- Leads oil from a pump to a valve block.
- Datum: the end of the pump's coupling, which points up. x runs rearward, y across, z up.
- The block's coupling ends at (−85, 127.8, −6) and points forward, toward −x.
- Both couplings take 8 mm tube with a cutting ring. Each nut covers 7 mm of tube beyond the coupling and needs straight tube there.
- Keep clear of the block, which starts at x −67 and y 101, and of a gauge arm at x −23 to 1, y 54 to 101, z 1 to 25.
- 1.5 l/min at up to 280 bar, with pump pulses.
- Outdoors in salt air, −25 to 35 °C.
- 20 a year.

One coupling points up and the other forward, so the pipe has to swing out ahead of the block and come back to it. It rises, slopes forward and across, and returns in a wide hook. Two bends are enough, both with a 20 mm radius, so one bending former does them. The route passes well in front of the gauge arm.

Beyond the couplings there are 24 mm of straight tube at the pump and 40 mm at the block, so both nuts, once tight, seat on round tube. Each end also goes 7 mm into its coupling, against the stop: a tube that ended flush would not seal, because the cutting ring needs it there. Nut and ring need about 30 mm of straight tube to go on and slide back, and the pump end has 24 + 7 = 31 mm. That is why the first corner stands at z 50; at z 36 it would leave only 12 + 7 = 19 mm. The loop also gives a little when the second end is sprung into its coupling, and when the ends do not line up exactly.

Seamless 316 tube, 8 × 1.5 mm, resists salt without paint. At 280 bar the stress is 28 × 8 / (2 × 1.5) = 75 MPa. The 5 mm bore keeps the oil at 1.3 m/s.

The model, in CadQuery:

```python
"""Pressure pipe."""

import cadquery as cq

PUMP_OUTLET = (-615, 196, 634)
BLOCK_X = (-682, -522)
VALVE_AT = (-548, 325)
VALVE_PORTS, VALVE_MIDDLE = ((21.5, 25.9), (21.5, 5.1), (12.7, 15.5), (30.2, 15.5)), (20.25, 15.5)
PORT_P = (VALVE_AT[0] + VALVE_MIDDLE[1] - VALVE_PORTS[0][1], VALVE_AT[1] + VALVE_MIDDLE[0] - VALVE_PORTS[0][0])
GALLERY_Y, GALLERY_Z = PORT_P[1], 696  # where the block's inlet lies, across and up
PIPE_D, PIPE_WALL, PIPE_BEND = 8, 1.5, 20
UNION_HEX = 8
UNION_STUD = 10
UNION_NECK = 50
UNION_SOCKET = 7  # from a coupling's end in to its stop
UNION_H = UNION_HEX + UNION_STUD
PRESSURE_PIPE = [
    (*PUMP_OUTLET[:2], PUMP_OUTLET[2] + UNION_NECK + UNION_H),
    (*PUMP_OUTLET[:2], 752),
    (-800, GALLERY_Y, GALLERY_Z),
    (BLOCK_X[0] - UNION_H, GALLERY_Y, GALLERY_Z),
]
points = PRESSURE_PIPE  # from coupling to coupling; the first corner leaves nut and ring 31 mm of straight tube

points = [cq.Vector(*p) - cq.Vector(*points[0]) for p in points]
points[0] -= cq.Vector(0, 0, UNION_SOCKET)  # both ends stand against the stops
points[-1] += cq.Vector(UNION_SOCKET, 0, 0)

path = cq.Workplane(obj=cq.Wire.makePolygon(points).fillet(PIPE_BEND))
result = (
    cq.Workplane("XY", origin=points[0].toTuple())
    .circle(PIPE_D / 2)
    .circle(PIPE_D / 2 - PIPE_WALL)
    .sweep(path)
)
```
